A carriage that holds a glass pane slides 75 mm to either side of centre on two parallel bars, and this is one of them. The bar moves with the carriage, held in 30 mm holes in two 15 mm end plates whose inner faces are 252 mm apart. It slides through two bronze bushes of 30.04 mm bore, 12 mm long and centred 82 mm apart, with a rubber wiper on each side of each bush. The front bar carries up to 7 kN, shared equally by the end plates. At full travel the outer plate's inner face is 160 mm from the nearest bush's centre. The bars must come out for service. Sites are wet and gritty, and 80 bars are needed a year.

At full travel the outer end bends the bar with 3.5 kN x 160 mm = 560 N m. A 30 mm bar has a modulus of about 2,640 mm³, so that is 212 MPa, which rules out a much thinner one. Hardened shaft steel takes the stress, and its surface resists grit that gets past the wipers. Hard chrome over it keeps rust from cutting the wipers' lips.

The bar is turned and ground to 29.94 mm before plating, which leaves it a running fit in the bushes. It is 282 mm long, flush with the end plates' outer faces. Each end is tapped M10, 25 mm deep, for a screw and washer that clamp against the plate, so the bar needs no shoulder and draws out sideways. The 1 mm chamfers spare the wipers as it goes in.

The model, in CadQuery:

```python
"""Guide bar."""

import math
import cadquery as cq

END_TAP, END_TAP_DEPTH = 10, 25  # the M10 thread in each end, and its depth
SLIDE_X = 51
SLIDE_T = 15
BUSH_BORE = 30
CHROME = 0.02
SHIFT = 150
CARRIAGE_X = SLIDE_X + SHIFT / 2
PITCH = {4: 0.7, 5: 0.8, 6: 1, 8: 1.25, 10: 1.5, 12: 1.75, 16: 2}
FIT = 0.04


def tapped(size, depth):
    """Blind threads from a face that looks along z; the core hole runs on for three pitches and ends in the drill's point."""
    core, deep = (size - PITCH[size]) / 2, depth + 3 * PITCH[size]
    return (
        cq.Workplane("XZ")
        .polyline([
            (0, 0),
            (size / 2, 0),
            (size / 2, -depth),
            (core, -depth),
            (core, -deep),
            (0, -deep - core / math.tan(math.radians(59))),
        ])
        .close()
        .revolve(360, (0, 0, 0), (0, 1, 0))
    )


GUIDE_L = 2 * (CARRIAGE_X + SLIDE_T)
diameter = BUSH_BORE - CHROME
length = GUIDE_L
edge = 1

end_tap = tapped(END_TAP, END_TAP_DEPTH).translate((0, 0, length / 2))

bar = (
    cq.Workplane("XY")
    .cylinder(length, (diameter - FIT) / 2)
    .faces("|Z")
    .edges()
    .chamfer(edge)
    .cut(end_tap)
    .cut(end_tap.mirror("XY"))
)

result = bar
```
